Two hangers of slides dry side by side in air at up to 55 °C. Design the wall that encloses them at front and sides. The top stays open, because an arm lowers the hangers in.

Take x from midway between the hangers, y forward from the chamber's back wall, z from the top of the oven's floor plate.

- Hangers at x ±49, each about 5 N when full. Each hangs on a 3 mm bar running front to back, axis at z 134, from y 8.5 to 123.5. Your part carries the front end.
- Below the bar a hanger measures 70 x 98.5 mm, centred at y 66, down to z 35.
- A plate 179 mm wide, its front face at y 13.5, carries the rear ends and fits between your sides.
- The floor plate reaches x ±96 and y 125.
- Foam 5 mm thick wraps the outside and bends to a 5 mm inside radius.

Neighbours begin at y 127 and x 97; raised hangers pass at z 148. Wax and xylene vapour are present. Yearly need: 200.

The back wall and the floor plate already close two sides, so the oven is one sheet folded to a U, 182 mm wide, 120 mm deep and 138 mm high. I use 1.52 mm 304 stainless, which stands xylene and the heat, and weld it to the back wall and floor.

Inside, the 179 mm between the sides fits the rear plate and leaves 5.4 mm beside each hanger. In front of a hanger 3.2 mm remain. The front face is at y 120, so 5 mm of foam still fits before the neighbour at y 127. Both corners have a 5 mm outside radius, which the foam can follow.

The front edge has a 90° vee for each bar, about 6 mm deep and 12 mm wide at the top. A bar that comes down off centre slides to the middle, and the hanger then hangs clear of the walls. Each vee carries only half a hanger, 2.5 N, so the sheet needs no reinforcement there. The top edge is 10 mm below the passing hangers.

The part in CadQuery (millimetres):

```python
"""Oven wall, in the machine's coordinates: the brief's datum lies at x 199, y 510, z 84, and y here runs backward, toward the back wall."""

from math import sqrt
import cadquery as cq

T = 1.52
BACK = 510
PITCH_X, PITCH_Y = 98, 120
COLS, ROWS = [150 + PITCH_X * i for i in range(7)], [84 + PITCH_Y * j for j in range(4)]
RIM = 222
BAR_Z = 218
BAR_D = 3
OVEN_X = (COLS[0] - 42, COLS[1] + 42)
OVEN_Y = (ROWS[3] - 54, ROWS[3] + 54)
OVEN_LOW = 84
JACKET = 5


def block(inset):
    """The oven wall's outline as a solid block, with its front and sides moved in by inset."""
    return (
        cq.Workplane("XY", origin=(OVEN_X[0] + inset, OVEN_Y[0] + inset, OVEN_LOW))
        .box(
            OVEN_X[1] - OVEN_X[0] - 2 * inset,
            BACK - OVEN_Y[0] - inset,
            RIM - OVEN_LOW,
            centered=False,
        )
        .edges("|Z and <Y")
        .fillet(JACKET - inset)
    )


def bar_notch(x, y, z, length):
    """The vee in which a hanger's bar lies, with the bar's axis at z."""
    return (
        cq.Workplane("XZ", origin=(x, y, z - BAR_D / sqrt(2)))
        .polyline([(0, 0), (10, 10), (-10, 10)])
        .close()
        .extrude(length / 2, both=True)
    )


result = block(0).cut(block(T))
for x in COLS[:2]:
    result = result.cut(bar_notch(x, OVEN_Y[0], BAR_Z, 10))
```
